- The hollow vertical shaft on which a drone's camera fork turns without end.
- Datum: the top face of the fork's disc, z up. The disc is 3.4 mm thick with an 18.2 mm centre hole, and has four screw holes for M3 on a 36 mm circle.
- Two 25 x 37 x 7 mm ball bearings have their lower faces at z 5.6 and 15.6, with a spacer between them. A motor rotor of 25 mm bore and an encoder ring follow.
- An M24 x 1 slotted nut at z 34.6 to 38.6 clamps the whole stack.
- A fixed 12.5 mm slip-ring capsule reaches down to z 26.6. Its 12.4 mm collar, at z 19.6 to 24.1, turns with the shaft. Flat leads leave below.
- The fixed housing starts at z 5.1, with a 37 mm bore.
- Load: 35 N sideways at the ball's centre, 73 mm below the datum; motor torque up to 0.3 N m.
- 60 a year.

One turned piece keeps bearings, motor and fork on a common axis. 6061-T6 is strong enough: 35 N on about 83 mm to the lower bearing is 2.9 N m on a tube with a 6 mm wall.

A 44 x 4 mm flange sits on the disc, with four M3 threads, and an 18 mm spigot centres it. Above it, a 28 mm shoulder meets only the lower bearing's inner ring. The seat is 25.01 mm, a light press, and runs on under the motor rotor, so one diameter locates them all. The M24 x 1 thread begins above it, smaller than the seat, so bearings slide over it unharmed.

The bore is 12.5 mm, where the slip ring's collar is glued in, and opens to 14 mm near the top, so that the fixed capsule doesn't rub. Two lathe set-ups make it; the flange is then drilled in a jig and the part anodised, with the fits masked.

The model, in build123d:

```python
"""Pan shaft; z = 0 is the ball's centre, so the brief's datum, the top face of the fork's disc, is at z = 73.42."""

import math
from build123d import *

PAN_BEARING = (25, 37, 7)
SHAFT_PRESS = 0.01
ARM_TOP = 70
YOKE_DISC, PAN_FLANGE, PAN_PILOT, PAN_PCD, PAN_BORE = (132, 3.42), (44, 4), 18, 36, 14
PAN_BEARINGS_Z = (79, 89)
PAN_NUT_Z = 108
PAN_THREAD = 24
PAN_TOP = 116
SLIP_RING = (12.5, 16)
PAN_FLANGE_Z = ARM_TOP + YOKE_DISC[1]


def boss(place, d, z0, z1, mode=Mode.ADD):
    """A cylinder along the z axis of a place."""
    with Locations(place * Pos(0, 0, (z0 + z1) / 2)):
        Cylinder(d / 2, abs(z1 - z0), mode=mode)


def bore(place, d, z0, z1):
    boss(place, d, z0, z1, Mode.SUBTRACT)


def turned(points):
    """A solid of revolution about z through (radius, z) corners."""
    with BuildPart() as part:
        with BuildSketch(Plane.XZ):
            Polygon(*points, align=None)
        revolve(axis=Axis.Z)
    return part.part


def circle_of(d, count, start=45):
    return [(d / 2 * math.cos(a), d / 2 * math.sin(a)) for k in range(count) for a in [math.radians(start + 360 * k / count)]]


PAN_SHAFT_END, PAN_BORE_Z = PAN_NUT_Z + 5, PAN_TOP - SLIP_RING[1] - 1.5


def pan_shaft_profile():
    seat, flange, thread, top = (PAN_BEARING[0] + SHAFT_PRESS) / 2, PAN_FLANGE[0] / 2, PAN_THREAD / 2, PAN_FLANGE_Z + PAN_FLANGE[1]
    return [(PAN_PILOT / 2 - 0.4, ARM_TOP + 1), (PAN_PILOT / 2, ARM_TOP + 1.4), (PAN_PILOT / 2, PAN_FLANGE_Z), (flange, PAN_FLANGE_Z), (flange, top), (seat + 1.5, top),
            (seat + 1.5, PAN_BEARINGS_Z[0]), (seat, PAN_BEARINGS_Z[0]), (seat, PAN_NUT_Z - 3), (thread, PAN_NUT_Z - 2.5), (thread, PAN_SHAFT_END - 0.7), (thread - 0.7, PAN_SHAFT_END)]


with BuildPart() as shaft:
    add(turned([(0, ARM_TOP + 1), *pan_shaft_profile(), (0, PAN_SHAFT_END)]))
    bore(Pos(), SLIP_RING[0], ARM_TOP, PAN_SHAFT_END)
    bore(Pos(), PAN_BORE, PAN_BORE_Z, PAN_SHAFT_END)
    for x, y in circle_of(PAN_PCD, 4):
        bore(Pos(x, y), 3, PAN_FLANGE_Z, PAN_FLANGE_Z + PAN_FLANGE[1])

result = shaft.part
```
